This gear is turned by two rubber bands and drives a toy car. It meshes with a 13-tooth gear of module 1.5, 20° pressure angle, whose axis is 31.05 mm away, and turns 13/28 as fast. A 27.5 mm hub lies against each face. Measured from the axis, the hubs have two opposite 4.5 mm holes for the bands at 9.5 mm and, square to those, two slots at 8.5 mm for keys of 6 x 3 mm that join all three pieces; each slot's long side is square to the radius. Frames stand 4.5 mm apart on either side, and the hull's keel is 24.5 mm below the axis. Peak torque is 100 N mm. The builder uses no glue, and we need 1,000 a year.

The speed ratio asks for 28 teeth. With module 1.5 the tips reach 22.5 mm from the axis, 2 mm short of the keel. The pitch radii add up to 30.75 mm, so the given distance leaves 0.3 mm for bearing play, and the teeth have 0.2 mm of backlash.

Laser-cut 3 mm MDF leaves 0.75 mm to each frame. At 100 N mm a tooth takes 100 / 21 = 4.8 N, and at its 2.6 mm root that is about 5 MPa.

The 4.5 mm band holes match the hubs' and face tooth gaps. Some 7 mm of board lies between them and the tooth roots. The key slots are 5.95 x 2.95 mm, with ribs that crush by 0.2 mm. Two keys so far off centre carry the torque with only 100 / (2 × 8.5) = 6 N each.

CAD program (CadQuery, mm):

```python
"""Band gear."""

from math import acos, cos, degrees, pi, radians, sin, tan
import cadquery as cq

BOARD = 3  # set to each batch of board as measured: every slot follows it
PRESS = 0.05  # a slot's walls are this much closer than what is pressed into it
GRIP, RIB_R = 0.2, 2  # and its crush ribs this much: twice the laser's tolerance, without splitting the board
SLOT = BOARD - PRESS
RIB_PITCH = BOARD - GRIP + 2 * RIB_R
MODULE, PRESSURE_ANGLE, BACKLASH = 1.5, 20, 0.2
GEAR_TEETH = 28
KEY_W = 6
KEY_R = 8.5  # the band gear's two keys from its axis
BAND_HOLE_D, BAND_HOLE_R = 4.5, 9.5


def polar(radius, angle):
    return (radius * cos(radians(angle)), radius * sin(radians(angle)))


HALF_PITCH = 180 / GEAR_TEETH  # the band holes face tooth gaps, and lie level when the bands are unwound


def mortise(width):
    """The hole for a tab or key of this width along x, with a crush rib in each long side."""
    ribs = (
        cq.Workplane("XY")
        .pushPoints([(0, -RIB_PITCH / 2), (0, RIB_PITCH / 2)])
        .circle(RIB_R)
        .extrude(BOARD / 2, both=True)
    )
    return cq.Workplane("XY").box(width - PRESS, SLOT, BOARD).cut(ribs)


def hub_holes():
    """Through the band gear and its hubs: two holes for the bands and, square to them, two slots for the keys."""
    slot = mortise(KEY_W)
    return (
        cq.Workplane("XY")
        .pushPoints([(-BAND_HOLE_R, 0), (BAND_HOLE_R, 0)])
        .circle(BAND_HOLE_D / 2)
        .extrude(BOARD / 2, both=True)
        .union(slot.translate((0, -KEY_R, 0)))
        .union(slot.translate((0, KEY_R, 0)))
    )


def teeth_outline(teeth):
    """A spur gear with a tooth on +x; the flanks run radially below the base circle."""
    pitch_r = MODULE * teeth / 2
    base_r = pitch_r * cos(radians(PRESSURE_ANGLE))
    root_r, tip_r = pitch_r - 1.25 * MODULE, pitch_r + MODULE
    mid_r = pitch_r + MODULE / 4

    def involute(r):
        angle = acos(min(base_r / r, 1))
        return tan(angle) - angle

    def flank(r, tooth, side):
        half = (pi * MODULE - BACKLASH) / (4 * pitch_r) + involute(pitch_r) - involute(r)
        return polar(r, 360 * tooth / teeth + side * degrees(half))

    shape = cq.Workplane("XY").moveTo(*flank(root_r, 0, -1))
    for n in range(teeth):
        shape = (
            shape.lineTo(*flank(base_r, n, -1))
            .threePointArc(flank(mid_r, n, -1), flank(tip_r, n, -1))
            .threePointArc(polar(tip_r, 360 * n / teeth), flank(tip_r, n, 1))
            .threePointArc(flank(mid_r, n, 1), flank(base_r, n, 1))
            .lineTo(*flank(root_r, n, 1))
            .threePointArc(polar(root_r, 360 * (n + 0.5) / teeth), flank(root_r, n + 1, -1))
        )
    return shape.close()


result = (
    teeth_outline(GEAR_TEETH)
    .extrude(BOARD / 2, both=True)
    .rotate((0, 0, 0), (0, 0, 1), HALF_PITCH)
    .cut(hub_holes())
)
```
